This part carries a microtome in a −35 °C chamber. Datum: its top face, on the specimen's axis; x rearward, y left, in mm.

- Below: four 18 mm pillars with M6 threads at (−30, −95), (−30, 40), (190, −125), (190, 71). Their height will suit your part. Their screws must be reachable from above.
- Above, with M6 threads in their feet: slideway column (37, 44), (97, 44); crank block (55, −60), (79, −60); front plate (7.5, 35), (7.5, −90).
- Blade rail: M4 screws from above at (−113.3, 0), (−97.3, 0).
- A sheet cover from x = 2 to 219 closes on side faces at y = −112 and 58, with M4 screws at x = 50 and 160, 10 below the top. Both its sides are notched from x = 172 to 208, from their lower edge to 1 above the top, so the plate can pass out to the rear pillars there.
- A moving shield, x = 21 to 22 and 44 wide, dips 13.5 below the top.

The blade's edge, at x = −88 and 90 high, takes 30 N vertically and should tip by less than 5 µm. Wiped with ethanol; 400 a year.

Stiffness between blade and slideway decides this part, so both stand on one plate. It is milled from 6061 aluminium and anodised: about 3.2 kg, where iron would be over 8 kg and rust.

The blade overhangs the front pillars by 58 mm. With 170 mm of width and 20 mm of thickness, 30 N there tips the edge by about 2 µm, taking the blade's load alone. At 10 mm thickness it would be eight times that.

The plate runs from x = −124 to 218. Two ears reach 24 mm beyond the sides to the rear pillars, so those screws lie outside the cover. As drawn, the 5 mm radii at their roots run 1 mm past the cover's notches and hold its sides off by 0.1 mm; these radii must come down to 3 mm. All four pillar screws are sunk from above. The six for column, block and front plate are sunk from below, so the underside stays flat on the pillars.

A through slot of 9 × 56 mm clears the dipping shield. Its 4.5 mm end radii suit a 9 mm cutter.

The part in CadQuery (millimetres):

```python
"""Base."""

import cadquery as cq

PITCH = {3: 0.5, 4: 0.7, 5: 0.8, 6: 1, 8: 1.25, 10: 1.5, 12: 1.75}
BOTH = (-1, 1)

BASE_X = (-124, 218)
BASE_Y = (-112, 58)
BASE = 20
EAR_X, EAR_HALF, EAR = 190, 14, 24  # its rear screws stand outside the cover
POSTS = [(-30, -95), (-30, 40), *((EAR_X, y + s * 13) for y, s in zip(BASE_Y, BOTH))]
UPRIGHT_SCREWS = [(37, 44), (97, 44), (55, -60), (79, -60), (7.5, 35), (7.5, -90)]  # column, crank block, front plate
CASE_SCREWS_X = (50, 160)
CASE_SCREWS_Z = -10
TEE_X = (-32, -2)
TEE_SCREWS = [(sum(TEE_X) / 2 + s * 8, 0) for s in BOTH]


def tapped(body, d, plane, places, depth):
    """Blind threads, with the core hole three pitches deeper."""
    core = round(d - PITCH[d] + 0.01, 1)
    return body.copyWorkplane(plane).pushPoints(places).cboreHole(core, d, depth, depth + 3 * PITCH[d])


tee = -88.3
(front, back), (right, left) = BASE_X, BASE_Y
middle = ((front + back) / 2, (right + left) / 2)

# plate, with an ear on either side
result = (
    cq.Workplane("XY")
    .moveTo(*middle)
    .rect(back - front, left - right)
    .extrude(-BASE)
    .edges("|Z")
    .fillet(3)
    .moveTo(EAR_X, middle[1])
    .rect(2 * EAR_HALF, left - right + 2 * EAR)
    .extrude(-BASE)
    .edges("|Z")
    .edges(
        cq.selectors.BoxSelector(
            (EAR_X - EAR_HALF - 1, right - EAR - 1, -BASE - 1),
            (EAR_X + EAR_HALF + 1, left + EAR + 1, 1),
        )
    )
    .fillet(5)
)

# the slot cover dips into it
result = result.copyWorkplane(cq.Workplane("XY")).moveTo(21, 0).slot2D(56, 9, 90).cutBlind(-BASE)

# posts are screwed from above, uprights from below
result = result.copyWorkplane(cq.Workplane("XY")).pushPoints(POSTS).cboreHole(6.6, 11, 7)
result = result.copyWorkplane(cq.Workplane("XY")).pushPoints(UPRIGHT_SCREWS).hole(6.6)
result = (
    result.copyWorkplane(cq.Workplane("XY", origin=(0, 0, -BASE)))
    .pushPoints(UPRIGHT_SCREWS)
    .circle(11 / 2)
    .cutBlind(7)
)

# threads for the tee and the case
result = tapped(result, 4, cq.Workplane("XY"), [(tee + x, y) for x, y in TEE_SCREWS], 11)
result = tapped(
    result, 4, cq.Workplane("XZ", origin=(0, right, 0)), [(x, CASE_SCREWS_Z) for x in CASE_SCREWS_X], 9
)
result = tapped(
    result, 4, cq.Workplane("ZX", origin=(0, left, 0)), [(CASE_SCREWS_Z, x) for x in CASE_SCREWS_X], 9
)
```
